- Zero is the centre of a robot's 60 mm cube body, at its underside; front -y, mm. This middle tier, z 17 to 46.5, bears the face and holds the electronics. Upright edges are chamfered 6.
- Base: corner lips 3 high, 1.9 inside the outline.
- Cap: corner lips 5 deep; tongues 7 wide at x ±14, front and rear, with 0.5 barbs holding at z 37.85 on 60 degree faces.
- Circuit board, lowered in: 1.2 thick, underside z 39; locating holes 2.7 at (22.5, -22.5), (-21.5, 21.5); 2.2 x 8 screws at (22.5, 22.5), (-22.5, -22.5).
- Rear, at x 0: switch lever 2 x 1.5, travel 2, z 42.4; USB-C grip 12.35 x 6.5, z 33.7; LED 3 across, 5.2 long, z 23.2. Sound and heat must escape.
- Eyes: 10 across, 14.6 apart, z 33.3.
- Side pockets: 30 x 9 x 1.5, sills z 11.2 and 40.
- 50 N from above; 30 a year.

I print this tier in black PLA, upright on its lower rim, so everything that juts out must slope. The face panel is 37 mm wide and 3 mm proud, over a chin that rises 3.7 mm. The board's brackets have 45 degree undersides, and the pocket roofs lean.

Two brackets carry 2.4 mm pegs and two carry screw pilots. The lever arrives with the board from above, so its 5 mm wide notch is open at the top. The charging port is 14 x 8.4 mm, which leaves at least 0.8 mm at each side of the largest grip. Six slots, 1.6 x 9 mm, let out sound and heat. A boss seats the LED so that its lens ends flush.

Grooves 0.7 mm deep catch the cap's barbs, and a 0.8 mm chamfer on the inner rim leads the cap in. Pads behind the pockets keep 1.3 mm of wall. The layers start in a fine groove on the front left corner.

The part in CadQuery (millimetres):

```python
"""Band."""

import math
import cadquery as cq

CUBE = 60
CHAMFER = 6
BASE_H = 17
CAP_H = 13.5
CAP_SEAM = CUBE - CAP_H
WALL = 1.6  # four beads
HALF = CUBE / 2
INSIDE = HALF - WALL
PANEL_W = 37
PANEL_PROUD = 3
PANEL_CHIN = 3.7
POCKET_W, POCKET_H, POCKET_DEEP = 30, 9, 1.5
POCKET_ROOF, POCKET_CUT = 3, 2
POCKET_SILLS = (11.2, 40)
PAD_T, PAD_MARGIN = 1.2, 2.5  # thickens the wall behind each pocket
LIP_GAP = 0.3
RIM_CHAMFER = 0.8
LEAD_IN = 0.4
SEAM_W, SEAM_DEEP, SEAM_IN = 0.8, 0.3, 1.3  # the upright seam on the front left corner, and its distance from the side's edge
TONGUE_X = 14
TONGUE_W = 7
CATCH_Z = 37.9
CATCH_DEEP = 0.7
CATCH_H = 3
CATCH_ANGLE = 60
PORT_W, PORT_H, PORT_R = 14, 8.4, 2  # clears the grip of a USB-C plug, 12.35 x 6.5 at most
VENT_X, VENT_Z, VENT_W, VENT_H, VENTS = 14, 26, 1.6, 9, 3
LED_H = 5.2
LED_FLANGE = 1
LED_Z, LED_SEAT = 23.2, 3.2
LED_BOSS = LED_H - LED_FLANGE - WALL  # leaves the lens flush with the wall
PEG_D = 2.4
BOARD_T = 1.2
BOARD_Z = 39
MOUNT = 22.5
MOUNTS = ((MOUNT, -MOUNT), (1 - MOUNT, MOUNT - 1))  # one peg stands further in, so the board fits one way only
SCREWS = ((MOUNT, MOUNT), (-MOUNT, -MOUNT))
SCREW_HOLE, SCREW_PILOT, SCREW_DEEP = 2.4, 1.8, 7.8
LEDGE_W, LEDGE_H, SCREW_BOSS_H = 5.5, 1, 8
PITCH = 2.54
MODULE_T = 1.2
USB_H = 3.2
USB_OUT = 1.5
CHARGER_L = 26
CHARGER_AT = (0, INSIDE - LIP_GAP - USB_OUT - CHARGER_L / 2)
PORT_Z = BOARD_Z - PITCH - MODULE_T - USB_H / 2
SWITCH_AT = (0, 25.4)
SWITCH_W = 4.4
LEVER_W = 2
LEVER_T = 1.5
LEVER_TRAVEL = 2
LEVER_PLAY = 0.5
SIDES = (1, -1)
UP = (True, True, False)


def octagon(half, diagonal):
    """The corners of a square whose corners are cut where |x| + |y| reaches the diagonal."""
    short = diagonal - half
    return [(half, -short), (half, short), (short, half), (-short, half), (-half, short), (-half, -short), (-short, -half), (short, -half)]


def plan(inset):
    """The band's outline, moved in by the inset."""
    return octagon(HALF - inset, CUBE - CHAMFER - inset * math.sqrt(2))


def turned(body, angle):
    """The body, turned about the upright axis."""
    return body.rotate((0, 0, 0), (0, 0, 1), angle)


def side_pocket():
    """A finger pocket in the left side, with its sill at z = 0, a sloping roof and cut upper corners."""
    w, eave = POCKET_W / 2, POCKET_H - POCKET_ROOF
    back = HALF - POCKET_DEEP
    slope = (
        cq.Workplane("XZ")
        .polyline([(back, 0), (HALF, 0), (HALF, POCKET_H), (back, eave)])
        .close()
        .extrude(POCKET_W, both=True)
    )
    return (
        cq.Workplane("YZ", origin=(HALF, 0, 0))
        .polyline([(-w, 0), (w, 0), (w, eave), (w - POCKET_CUT, POCKET_H), (POCKET_CUT - w, POCKET_H), (-w, eave)])
        .close()
        .extrude(-POCKET_DEEP)
        .intersect(slope)
    )


def frustum(back, front):
    """A flat-sided block between two rectangles that face forward, each as (y, width, bottom, top)."""
    wires = [
        cq.Workplane("XZ", origin=(0, y, (bottom + top) / 2)).rect(width, top - bottom).val()
        for y, width, bottom, top in (back, front)
    ]
    return cq.Workplane(obj=cq.Solid.makeLoft(wires, True))


def shell():
    """The band's hollow body, with its front panel and the finger pockets."""
    panel = frustum((-HALF, CUBE - 2 * CHAMFER, BASE_H, CAP_SEAM), (-HALF - PANEL_PROUD, PANEL_W, BASE_H + PANEL_CHIN, CAP_SEAM))
    hollow = frustum((-INSIDE, PANEL_W + 2 * PANEL_PROUD, BASE_H + WALL, CATCH_Z), (-INSIDE - PANEL_PROUD, PANEL_W - WALL, BASE_H + WALL + PANEL_CHIN, CATCH_Z - PANEL_PROUD))
    pocket = side_pocket()
    body = cq.Workplane().polyline(plan(0)).close().polyline(plan(WALL)).close().extrude(CUBE)
    for sill in POCKET_SILLS:
        pad = (
            cq.Workplane("YZ", origin=(-INSIDE, 0, sill + POCKET_H / 2))
            .rect(POCKET_W + 2 * PAD_MARGIN, POCKET_H + 2 * PAD_MARGIN)
            .extrude(PAD_T, taper=45)
        )
        for turn in (0, 180):
            body = body.union(turned(pad, turn)).cut(turned(pocket.translate((0, 0, sill)), turn + 180))
    height = cq.Workplane(origin=(0, 0, BASE_H)).box(2 * CUBE, 2 * CUBE, CAP_SEAM - BASE_H, centered=UP)
    return body.intersect(height).union(panel).cut(hollow)


def ledge(height):
    """A round-ended bracket under the board, on a corner wall that lies toward +x, with a 45 degree underside."""
    centre, wall = MOUNT * math.sqrt(2), (CUBE - CHAMFER) / math.sqrt(2) - WALL / 2
    x, z = centre - LEDGE_W / 2, BOARD_Z - height
    above = (
        cq.Workplane("XZ")
        .polyline([(x - HALF, z + HALF), (x + HALF, z - HALF), (x + HALF, z + HALF)])
        .close()
        .extrude(LEDGE_W, both=True)
    )
    return (
        cq.Workplane(origin=(0, 0, BASE_H))
        .moveTo(centre, -LEDGE_W / 2)
        .lineTo(wall, -LEDGE_W / 2)
        .lineTo(wall, LEDGE_W / 2)
        .lineTo(centre, LEDGE_W / 2)
        .threePointArc((centre - LEDGE_W / 2, 0), (centre, -LEDGE_W / 2))
        .close()
        .extrude(BOARD_Z - BASE_H)
        .intersect(above)
    )


def rim_lead_in():
    """What the chamfer takes from the band's inner rim; it leaves out the sides, where the pockets thin the wall."""
    return (
        cq.Workplane(origin=(0, 0, CAP_SEAM - RIM_CHAMFER))
        .polyline(plan(WALL))
        .close()
        .workplane(offset=RIM_CHAMFER)
        .polyline(plan(WALL - RIM_CHAMFER))
        .close()
        .loft(ruled=True)
        .cut(cq.Workplane().box(CUBE, POCKET_W + 2 * PAD_T, CUBE, centered=UP))
    )


screw_boss, peg_ledge = ledge(SCREW_BOSS_H), ledge(LEDGE_H)
eave, sill = CATCH_Z - CATCH_DEEP / math.tan(math.radians(CATCH_ANGLE)), CATCH_Z - CATCH_H
band = shell().cut(rim_lead_in())

# The seam: a fine groove on the corner, from the lower pocket's height to the upper one's, in which the layers start
seam = (
    cq.Workplane(cq.Plane(origin=(HALF, CHAMFER - HALF, POCKET_SILLS[1]), xDir=(1, 1, 0), normal=(0, 0, 1)))
    .polyline([(-SEAM_IN - SEAM_W / 2, 0), (-SEAM_IN + SEAM_W / 2, 0), (-SEAM_IN, SEAM_DEEP)])
    .close()
    .extrude(POCKET_SILLS[0] + POCKET_H - POCKET_SILLS[1])
)
band = band.cut(seam)

# Two ledges with pegs and two screw bosses for the carrier board
for turn in (0, 180):
    band = band.union(turned(peg_ledge, turn - 45)).union(turned(screw_boss, turn + 45))
pegs = (
    cq.Workplane(origin=(0, 0, BOARD_Z))
    .pushPoints(MOUNTS)
    .circle(PEG_D / 2)
    .extrude(2 * BOARD_T)
    .faces(">Z")
    .edges()
    .chamfer(LEAD_IN)
)
band = (
    band.union(pegs)
    .copyWorkplane(cq.Workplane(origin=(0, 0, BOARD_Z)))
    .pushPoints(SCREWS)
    .cskHole(SCREW_PILOT, SCREW_HOLE, 90, SCREW_DEEP)
)

# Grooves for the cap's tongues
groove = (
    cq.Workplane("YZ")
    .polyline([(INSIDE, CATCH_Z), (INSIDE, sill), (INSIDE + CATCH_DEEP, sill + CATCH_DEEP), (INSIDE + CATCH_DEEP, eave)])
    .close()
    .extrude(TONGUE_W / 2 + 1, both=True)
)
for turn in (0, 180):
    for side in SIDES:
        band = band.cut(turned(groove.translate((side * TONGUE_X, 0, 0)), turn))

# The switch's notch, which is open above so that the board drops in, the charging port and the slots
notch_z = BOARD_Z + BOARD_T + (SWITCH_W - LEVER_T) / 2 - LEVER_PLAY
notch = (
    cq.Workplane("XZ", origin=(SWITCH_AT[0], HALF, notch_z + CAP_H / 2))
    .rect(LEVER_W + LEVER_TRAVEL + 2 * LEVER_PLAY, CAP_H)
    .extrude(WALL)
)
port = (
    cq.Workplane("XZ", origin=(CHARGER_AT[0], HALF, PORT_Z))
    .rect(PORT_W, PORT_H)
    .extrude(WALL)
    .edges("|Y")
    .fillet(PORT_R)
)
band = band.cut(notch).cut(port)
for side in SIDES:
    vents = (
        cq.Workplane("XZ", origin=(side * VENT_X, HALF, VENT_Z))
        .rarray(2 * VENT_W, 1, VENTS, 1)
        .slot2D(VENT_H, VENT_W, 90)
        .extrude(WALL)
    )
    band = band.cut(vents)

# Seat of the LED
seat = cq.Solid.makeCone(LED_SEAT + LED_BOSS, LED_SEAT, LED_BOSS, cq.Vector(0, INSIDE, LED_Z), cq.Vector(0, -1, 0))
band = (
    band.union(cq.Workplane(obj=seat))
    .copyWorkplane(cq.Workplane("XZ", origin=(0, INSIDE - LED_BOSS, LED_Z)))
    .cskHole(LED_SEAT, LED_SEAT + 0.3, 90, LED_BOSS + WALL)
)

result = band
```
